A heated chamber's inner ceiling is slid in from behind, so its rear end is closed last. The closing wall also carries the heating parts.

Origin: chamber floor's top, mid-width, on the wall's chamber side; z up, in mm.

- Opening to close and seal: x ±166, z -1 to 266. Floor flange below it down to z -19, roof flange above it up to z 284.
- M4 threads in those flanges: x -140, 0, 140, at z -11 and 276.
- M4 threads in the inner walls and ceiling: x ±145, z 21; x ±95, z 203.
- Cabinet sides at x ±177.5: M4 screws from outside, 12 behind the origin plane, z 0.
- Heater, 150 g, reaching 215 forward: two M10 glands at x ±100, z 232.
- Cut-out with a 16 mm cap at x -45, z 232: M3 screws 15 to each side, from behind.
- M8 probe at x 30, z 178; 6 mm grommet at x 50, z 220.
- Protective earth, as the heater runs on 230 V: M4 weld stud, 10 long, on the wall's rear face at x -125, z 185.
- Free depth behind: 52.
- Moist air at 60 °C. Yearly need: 600.

With every connection on one flat plate, heater, probe and cut-out can be fitted on the bench before the chamber is closed. The plate is 1 mm 304 stainless, for the moist air, cut by laser.

It is 340 mm wide, so it laps the chamber's sides by 4 mm each for sealant, and it covers both flanges from z -19 to 284. The screws into flanges, inner walls and ceiling pass through 4.5 mm holes from behind.

Only two bends are needed. At floor level a 24 mm high lug on each side turns back 22 mm, with its outer face on the cabinet side. The lugs have holes for clinch nuts, because those screws come from outside, and nobody then has to hold a loose nut behind the wall. The cut-out's M3 screws also get clinch nuts.

The other holes follow their parts with small clearance: 10.5 mm for the glands, 8.5 mm for the probe and 16.3 mm for the cap, which must stand in the chamber's air. The earth stud is welded on after cutting; it needs no hole and is not in the model.

The model, in OpenSCAD:

```openscad
// Back wall, in the cabinet's coordinates: y to the rear, z up.
// The brief's origin lies at [0, BACK, FLOOR] = [0, 281, 120] here.

$fn = 96;

SIDES = [-1, 1];
CLEAR_4 = 4.5;   // clearance hole
CLINCH_3 = 4.2;  // clinch nuts: shank
CLINCH_4 = 5.4;

T = 1;  // sheet; every bend has an inside radius of one thickness
T2 = 1.5;
HALF = 180;
INSIDE = HALF - T - T2;
FLANGE = 22;
OPEN_X = 153.5;
FLOOR = 120;
CEILING = 313;
BACK = 281;
TANK_X = 165;
BAFFLE_LUG_Z = 141;
ROOF_Z = 386;
LUG = 18;
HEATER_X = 100;
HEATER_Z = 352;

// Hole centres in the back sheet, as [x, z]
CUTOUT = [-45, HEATER_Z];
CUTOUT_CAP = 16;
PROBE = [30, 298];
FAN_GROMMET = [50, 340];
FAN_HOLE = 6;
FLOOR_SCREWS = [for (x = [-140, 0, 140]) [x, FLOOR - 11]];
ROOF_SCREWS = [for (x = [-140, 0, 140]) [x, ROOF_Z + 10]];
LUG_SCREWS = [for (p = [[OPEN_X - 8.5, BAFFLE_LUG_Z], [95, CEILING + 10]], s = SIDES) [s * p[0], p[1]]];
CUTOUT_SCREWS = [for (s = SIDES) CUTOUT + [s * 15, 0]];
GLANDS = [for (s = SIDES) [s * HEATER_X, HEATER_Z]];

// Flange screws, as [x, y, z]
WALL_SCREWS = [for (s = SIDES) [s * (HALF - T), BACK + 12, FLOOR]];

eps = 0.01;

// A rectangle about x = 0 with its two low corners rounded.
module trough(half, low, high, r) {
    hull() {
        for (s = SIDES)
            translate([s * (half - r), low + r]) circle(r);
        translate([-half, low + r]) square([2 * half, high - low - r]);
    }
}

// The folded strip that carries the side flanges.
module bent(start, end) {
    translate([0, 0, start])
        linear_extrude(end - start)
            difference() {
                trough(INSIDE, BACK, BACK + FLANGE, 2 * T);
                trough(INSIDE - T, BACK + T, BACK + FLANGE + eps, T);
            }
}

// Holes that reach to both sides of the back sheet.
module bores(seats, d, reach = 6) {
    for (p = seats)
        translate([p[0], BACK + T, p[1]])
            rotate([90, 0, 0])
                cylinder(d = d, h = 2 * reach, center = true);
}

// Holes through the side flanges.
module side_bores(seats, d, reach = 6) {
    for (p = seats)
        translate(p)
            rotate([0, 90, 0])
                cylinder(d = d, h = 2 * reach, center = true);
}

x = TANK_X + T + 4;

difference() {
    union() {
        translate([-x, BACK, FLOOR - T - LUG])
            cube([2 * x, T, ROOF_Z + LUG - (FLOOR - T - LUG)]);
        bent(FLOOR - 12, FLOOR + 12);
    }
    side_bores(WALL_SCREWS, CLINCH_4);
    bores(concat(FLOOR_SCREWS, ROOF_SCREWS, LUG_SCREWS), CLEAR_4);
    bores(CUTOUT_SCREWS, CLINCH_3);
    bores(GLANDS, 10.5);
    bores([PROBE], 8.5);
    bores([FAN_GROMMET], FAN_HOLE);
    bores([CUTOUT], CUTOUT_CAP + 0.3);
}
```
